When a robot's column overruns its travel, this part strikes a slider, which crushes a steel tube and stops the robot. Zero is the underside of the column's disc.

- Upward, the column offers a solid boss of cast aluminium, Ø106 and 146 mm deep, to be bored to suit. It yields at 172 MPa.
- Downward, the slider's upper edge lies at 77 mm. A fixed tower ends at 97 mm, and the two crush tubes that it holds, one on each side of the slider, reach up to 96 mm. The column must turn freely over them all.
- The slider's travel is laid out for a Ø50 contact. Above the slider, up to Ø63 is free beside a cable loop.
- Side force: 110 kN at its peak, with friction.
- It must survive a crash unharmed and never work loose or drop.
- 1,200 a year.

The force is large and the room low, so this is a bending problem. The end stops at 93 mm, 3 mm over the crush tubes and 4 mm over the tower, and meets the slider over 16 mm. The force then acts 85 mm below the disc: 110 kN × 85 mm = 9.4 kNm.

At Ø60 that gives 441 MPa at the socket's mouth. At Ø50 it would be 762 MPa, over the 750 MPa at which this 42CrMo4 yields. So the pin is Ø60 down to 65 mm, and a short cone leads to the Ø50 end.

The socket matters as much. Sunk 140 mm, the pin presses on the aluminium with about 110,000 / (60 × 140) × (4 + 6 × 85 / 140) = 100 MPa, below 172.

It is turned from bar, 0.07 mm over the bore size, and shrunk in. A step to Ø50, 85 mm up, seats it at the right depth.

The model, in FreeCAD:

```python
"""Stop pin."""

import FreeCAD as App
import Part
from FreeCAD import Vector

SHRUNK = 0.07
STOP_PIN_D, STOP_PIN_END_D, STOP_PIN_SUNK, STOP_PIN_OUT = 60, 50, (85, 140), (65, 93)  # to the step, and to the end


def chamfered(profile):
    """A lathe profile of (diameter, z) or (diameter, z, chamfer) as plain points on the XZ plane."""
    points = [Vector(c[0] / 2, 0, c[1]) for c in profile]
    out = []
    for k, (corner, p) in enumerate(zip(profile, points)):
        if len(corner) > 2:
            for q in (points[k - 1], points[(k + 1) % len(points)]):
                out.append(p + (q - p).normalize() * corner[2])
        else:
            out.append(p)
    return out


def turned(profile):
    points = chamfered(profile)
    section = Part.Face(Part.makePolygon(points + points[:1]))
    return section.revolve(Vector(0, 0, 0), Vector(0, 0, 1), 360)


STOP_PIN = [(0, -STOP_PIN_OUT[1]), (STOP_PIN_END_D, -STOP_PIN_OUT[1], 1), (STOP_PIN_END_D, -STOP_PIN_OUT[0] - 5), (STOP_PIN_D + SHRUNK, -STOP_PIN_OUT[0]), (STOP_PIN_D + SHRUNK, STOP_PIN_SUNK[0], 1),
            (STOP_PIN_END_D + SHRUNK, STOP_PIN_SUNK[0]), (STOP_PIN_END_D + SHRUNK, STOP_PIN_SUNK[1], 1), (0, STOP_PIN_SUNK[1])]

result = turned(STOP_PIN)
Part.show(result)
```
